A plastic water tank rests on two cross bearers in a sweeper, and something must hold it down on each of them. We build 200 sweepers a year, so this part is needed 400 times.

Sizes from the middle of a bearer's top face:
- The tank is 580 mm wide and 180 mm high, with its upper edges rounded at 18 mm.
- The bearer is 30 mm wide and has M6 threads 310 mm to each side of the middle.
- On the front bearer a side wing of the tank begins to curve out 15 mm behind the bearer's middle.

Keels under the tank already stop it from sliding fore and aft. The part must hold it sideways, and down against jolts that lift the whole tank with 400 N. It gets wet often, and must come off with a hex key.

I bend one strip into a hat that fits over the tank: 580 mm inside width, 180 mm inside height, with a 34 mm foot on each side. The upright legs hold the tank sideways, and the top holds it down.

The strip is 25 mm wide. On the front bearer that leaves 2.5 mm before the wing's curve begins, and it still gives an M6 button head full support.

Four legs share 400 N, so 100 N each. The foot bends over the 13 mm between leg and screw head: 100 × 13.3 / 9.4 mm³ = 141 MPa in 1.5 mm sheet. The two top bends carry more, because the tank's rounded edges leave the strip unsupported for 18 mm beside each leg: 100 × 18 / 9.4 mm³ = 191 MPa. Stainless 304 yields above 200 MPa, so the strap holds, but with little to spare. It needs no coating that the tank could rub off. The flat blank is laser cut with its two 6.6 mm holes and then bent four times.

CAD program (build123d, mm):

```python
"""Tank strap."""

from functools import cache
from build123d import *

SIDES = (1, -1)  # left, right
THREAD = {3: (0.5, 3.4), 4: (0.7, 4.5), 5: (0.8, 5.5), 6: (1, 6.6), 8: (1.25, 9), 10: (1.5, 11), 12: (1.75, 13.5), 16: (2, 17.5), 20: (2.5, 22)}
CLEAR = {d: hole for d, (_, hole) in THREAD.items()}
TANK = (580, 415, 180)
STRAP_T = 1.5
X, Y, Z = Vector(1, 0, 0), Vector(0, 1, 0), Vector(0, 0, 1)
UNDER = (Align.CENTER, Align.CENTER, Align.MAX)


def aim(point, z=Z, x=None):
    """A place whose z axis points along z. Along the X axis, its x and y are the product's y and z."""
    z = Vector(z)
    return Plane(point, x_dir=x if x is not None else Y if abs(z.X) > 0.99 else X - z * z.X, z_dir=z).location


def level(spots, z, way=1):
    return [aim((x, y, z), Z * way) for x, y in spots]


def outline(points):
    """A face through corners (x, y) or (x, y, radius)."""
    if sum(a[0] * b[1] - a[1] * b[0] for a, b in zip(points, [*points[1:], points[0]])) < 0:
        points = points[::-1]
    with BuildSketch() as face:
        Polygon(*[p[:2] for p in points], align=None)
        for x, y, *radius in points:
            if radius:
                fillet(face.vertices().sort_by_distance((x, y, 0))[0], radius[0])
    return face.sketch


def drilled(piece, d, places, depth):
    """The piece with a hole that goes depth down from each place."""
    with BuildPart() as result:
        add(piece)
        with Locations(*places):
            Cylinder(d / 2, depth, align=UNDER, mode=Mode.SUBTRACT)
    return result.part


def folded(path, t, width, radius=None):
    """Sheet bent along x: path is one face's section in (y, z), and the metal lies to its left."""
    radius, points = radius or t, [Vector(p) for p in path]
    ways = [(b - a).normalized() for a, b in zip(points, points[1:])]
    near, far = [], []
    for p, a, b in zip(points, [ways[0], *ways], [*ways, ways[-1]]):
        q, turn = p + Z.cross(a + b) * (t / (1 + a.dot(b))), a.cross(b).Z
        near.append((p.X, p.Y, radius + t * (turn > 0)) if abs(turn) > 1e-6 else (p.X, p.Y))
        far.append((q.X, q.Y, radius + t * (turn < 0)) if abs(turn) > 1e-6 else (q.X, q.Y))
    with BuildPart() as sheet:
        with BuildSketch(Plane.YZ):
            add(outline(near + far[::-1]))
        extrude(amount=width / 2, both=True)
    return sheet.part


def hat(half, height, foot):
    """The underside of a hat section."""
    return [(-half - foot, 0), (-half, 0), (-half, height), (half, height), (half, 0), (half + foot, 0)]


def pierced(piece, holes, top=500):
    """The piece with upright through holes: {diameter: centres}."""
    for d, centres in holes.items():
        piece = drilled(piece, d, level(centres, top), 2 * top)
    return piece


STRAP_X = TANK[0] / 2 + 20


@cache
def make_tank_strap():
    return pierced(folded(hat(TANK[0] / 2, TANK[2], 34), STRAP_T, 25), {CLEAR[6]: [(0, s * STRAP_X) for s in SIDES]})


result = make_tank_strap()
```
